Two rails, 4,000 a year, carry the heat of a drone's speed-controller board down into its aluminium deck, 12 W each. Take as datum the point on the deck midway between the rail's two M3 screws, which rise through it at x = ±15.25, y = 0: the row of transistors runs along x for 76 mm at y = 10.75, under it lies a soft thermal pad 7 mm wide and 2.4 mm thick when squeezed, and the board's underside is 8.4 mm above the deck, resting on nuts 2.4 mm high. Cables and dowels leave room from y = -4 to 17, and every gram counts.

The board's height less the pad leaves 6 mm for the rail, and nuts of the same height as the pad let one flat top serve both.

A constant section suits an extrusion: 6063, sawn to 76 mm so that it backs the whole row, with two 3.2 mm holes drilled for the screws. It is 18 mm wide, from y = -3.5 to 14.5, which covers screws and pad and stays inside the room given.

A solid bar would add weight for nothing. Three air ways of 4 x 3 mm lighten it and leave walls of 1.5 mm. Two of those upright walls stand under the pad's edges. At 12 W they drop less than 1 K, against about 9 K in the pad itself, so more metal wouldn't cool the transistors noticeably.

The screws pass through the inner air way, and their nuts press the rail onto the deck.

The part in CadQuery (millimetres):

```python
"""Heat sink. Leads the transistors' heat into the deck and the arms, which stand in the rotors' wash."""

import cadquery as cq

STACK_PITCH = 30.5
ESC_HOLE = 3.2
SINK_L, SINK_H, SINK_WALL, SINK_PITCH, SINK_WAYS = 76, 6, 1.5, 5.5, 3  # a rail under each row of transistors; the stack screws pass its inner air way

# From the middle of its inner air way, on the deck.
middle = (0, (SINK_WAYS - 1) * SINK_PITCH / 2, SINK_H / 2)

air_ways = (
    cq.Workplane("XY", origin=middle)
    .rarray(1, SINK_PITCH, 1, SINK_WAYS)
    .box(SINK_L, SINK_PITCH - SINK_WALL, SINK_H - 2 * SINK_WALL)
    .edges("|X")
    .fillet(0.5)
)
screw_holes = (
    cq.Workplane("XY")
    .rarray(STACK_PITCH, 1, 2, 1)
    .circle(ESC_HOLE / 2)
    .extrude(SINK_H)
)
sink = (
    cq.Workplane("XY", origin=middle)
    .box(SINK_L, SINK_WAYS * SINK_PITCH + SINK_WALL, SINK_H)
    .edges("|X")
    .fillet(0.4)
    .cut(air_ways)
    .cut(screw_holes)
)

result = sink
```
